- Closes a service opening in the back wall of a palletizer's hollow column, and keeps fingers and cardboard dust off the cables inside.
- Opening: an oval 156 mm wide and 90 mm high, made by three overlapping 90 mm cuts 33 mm apart.
- Wall: flat painted steel, 8 mm thick, which can be tapped. Measured from the opening's centre, the flat ends 97 mm to one side, where the column's corner begins.
- It comes off only for service, with hand tools.
- No load but a knock; dry hall, no washing down.
- Two openings a machine, 120 covers a year.

A plain disc does the job. At 190 mm across it overlaps the oval by 17 mm at its ends and still lies on the flat wall, 2 mm short of the column's corner.

It is laser cut from 3 mm mild steel, holes included, so it needs no drilling or bending. Four 6.6 mm holes for M6 screws lie on a 172 mm circle at 45°. There they stand clear of the oval's long ends, in full wall, with 5.7 mm of metal left to the rim. The pattern is the same every quarter turn, so the cover can't be put on the wrong way.

Dust and fingers don't call for a gasket. The disc is tumbled, which takes the sharp edge off for the fitter's hands, and then painted like the column.

The part in build123d (millimetres):

```python
"""Column cover."""

import math
from build123d import *

UP = (Align.CENTER, Align.CENTER, Align.MIN)
CLEAR = {4: 4.5, 5: 5.5, 6: 6.6, 8: 9, 10: 11, 12: 13.5, 16: 17.5}


def ring_of(count, circle, start=0.0):
    """Points on a bolt circle."""
    return [(circle / 2 * math.cos(a), circle / 2 * math.sin(a)) for a in (math.radians(start + 360 * k / count) for k in range(count))]


COVER_D, COVER_T, COVER_SCREWS = 190, 3, ring_of(4, 172, 45)


def on_top(points, z):
    return Locations(*[(x, y, z) for x, y in points])


with BuildPart() as part:
    Cylinder(COVER_D / 2, COVER_T, align=UP)
    with on_top(COVER_SCREWS, COVER_T):
        Hole(CLEAR[6] / 2)

result = part.part
```
